Spacer between an arm and the top plate of a small quadcopter, at the rear of the body.

Datum: the arm's top face, on the screw axis. The top plate's underside is at 30 mm. An M3 screw enters from below by 5 mm and another from above by 5.5 mm, each tightened to 0.5 N m, or about 0.8 kN of pull. A side wall's flat face stands 2.5 mm from the axis and may touch the part. On the other side, motor leads pass 3 mm from the axis.

In flight the top load adds 10 N at most. The craft lives outdoors. Mass counts. Quantity: 600 a year.

The screws load this part far more than flight does. The side wall allows 5 mm across, so I use all of it. Round the thread that leaves 12.6 mm² of metal, and 800 / 12.6 = 64 MPa is well within 6061-T6. Steel would weigh three times as much for nothing.

Round bar needs only sawing, turning to 30 mm and tapping at both ends. The side wall can touch it at any angle, where a hexagon would have to be lined up.

The threads are 8 mm deep, so neither screw bottoms before it clamps. The drill goes 1.5 mm further for the tap's lead. The middle 11 mm stay solid. The end edges are broken by 0.2 mm, so they sit flat on arm and plate.

The model, in build123d:

```python
"""Short standoff."""

from build123d import *

ARM_T = 6
BAY_H = 36
BURR = 0.2
STANDOFF_D = 5
THREAD_DEPTH = 8
ON_BASE = (Align.CENTER, Align.CENTER, Align.MIN)
length = BAY_H - ARM_T

with BuildPart() as post:
    Cylinder(STANDOFF_D / 2, length, align=ON_BASE)
    chamfer(post.edges().filter_by(GeomType.CIRCLE), BURR)
    with Locations(Plane.XY.offset(length), Plane.YX):
        Hole(1.5, THREAD_DEPTH)
        Hole(1.25, THREAD_DEPTH + 1.5)

result = post.part
```
